In a small tractor's cab a propeller shaft runs fore and aft between the driver's feet, under a sheet-steel cover. Four supports hold that cover, two on each side, so 600 are needed a year. Each stands on the steel floor and takes one M8 screw, 179 mm above the floor, driven from outside through the cover. The cover's inner face is 58.5 mm from the shaft's axis, and the shaft beside the supports is 64 mm in diameter. A boot may press sideways on the cover with 300 N at one support. The floor gets wet and salty.

Between shaft and cover there is 58.5 - 32 = 26.5 mm, so the support has to be thin across that gap. I use an upright flat strip of 9.53 mm S235, which leaves 17 mm to the turning shaft.

A 300 N push at the screw bends the foot with 300 × 0.179 = 54 Nm. At 30 mm wide the strip sees about 118 MPa, half of its yield.

The same thickness gives the M8 thread more than its own diameter of engagement, so no nut is needed where no hand could hold one. The strip runs 15 mm past the hole, 194 mm in all. It is laser-cut, drilled and tapped, then welded to the floor and painted with the thread masked.

CAD program (FreeCAD, mm):

```python
"""Cover post. The origin is the middle of the screw's hole, y is up, and the floor lies at y = -179."""

from math import pi
import FreeCAD as App
import Part
from FreeCAD import Vector

PLATE = 4.76
HEAVY = 9.53
PITCH = 101
SPROCKET_TEETH = 11
LINK_H = 35
BELT_T = 10
TYRE_R = 310
Z_WHEEL = TYRE_R + LINK_H + 0.5
R_WHEEL, R_SPROCKET = TYRE_R - BELT_T / 2, SPROCKET_TEETH * PITCH / (2 * pi)  # of the tractor's track wheel and sprocket, to the middle of the belt that runs round them; they set the height of the shaft's axis, Z_AXLE
Z_AXLE = Z_WHEEL + R_WHEEL - R_SPROCKET
Z_FLOOR = 270
Z_INSIDE = Z_FLOOR + PLATE
Z_POST_BOLT = Z_AXLE - 20

t = HEAVY

y_bottom = Z_INSIDE - Z_POST_BOLT
post = Part.makeBox(30, 15 - y_bottom, t, Vector(-15, y_bottom, 0))
hole = Part.makeCylinder(8 / 2, t + 2, Vector(0, 0, -1))

result = post.cut(hole)
Part.show(result)
```
